The lower end of a robot's drive rod turns on a pin in a forked crank. The pin has to be drawn outward, so that it clamps the rod's bearings against the crank's outer lug. This part closes the lug and takes that pull.

- Outer lug: flat round face, 114 mm across, with a 50 mm bore for the pin.
- Pin: its end stays 0.5 mm inside the lug's face. It has four M8 threads, 19 mm deep, on a 32 mm circle.
- Screws: M8 × 20 with cylindrical heads 8 mm high, about 17 kN each when tight.
- Room: the crank swings past a fixed wall 19 mm outside the lug's face. Nothing may touch it, screw heads included.
- Workshop air with dust and oil.
- Yearly need: 100.

The part is a plain disc that bridges the bore and bears on the lug round it. The 0.5 mm gap to the pin lets the screws pull before anything else touches.

It is 14 mm thick, which leaves 5 mm to the passing wall. The four counterbores are 9 mm deep, so the 8 mm heads lie below the surface. That leaves 5 mm of steel under each head. At 17 kN the shear round a 13 mm head is 17,000 / (π × 13 × 5) = 83 MPa, which C45 carries easily. The screws then have about 14 mm of thread in the pin.

The diameter is 110 mm, 2 mm inside the lug's edge all round. The disc is turned from bar, then drilled and counterbored on the mill.

The model, in OpenSCAD:

```openscad
// Lower pin cap.

$fn = 192;

eps = 0.01;

LEAD_IN = 0.5;  // chamfer on bores, spigots and shaft ends
CLEAR = 9;  // M8, ISO 273
COUNTERBORE = 15;

cap_d = 110;
cap_height = 14;
pin_ring_r = 16;
seat_z = 5;  // screw heads bear on it

module lower_cap() {
    r = cap_d / 2;
    rotate_extrude()
        polygon([
            [0, 0],
            [r - LEAD_IN, 0],
            [r, LEAD_IN],
            [r, cap_height - LEAD_IN],
            [r - LEAD_IN, cap_height],
            [0, cap_height]
        ]);
}

module screw_hole() {
    translate([0, 0, -eps])
        cylinder(d = CLEAR, h = seat_z + 2 * eps);
    translate([0, 0, seat_z])
        cylinder(d = COUNTERBORE, h = cap_height - seat_z + eps);
}

difference() {
    lower_cap();

    // screw holes
    for (k = [0:3])
        rotate([0, 0, 45 + 90 * k])
            translate([pin_ring_r, 0, 0])
                screw_hole();
}
```
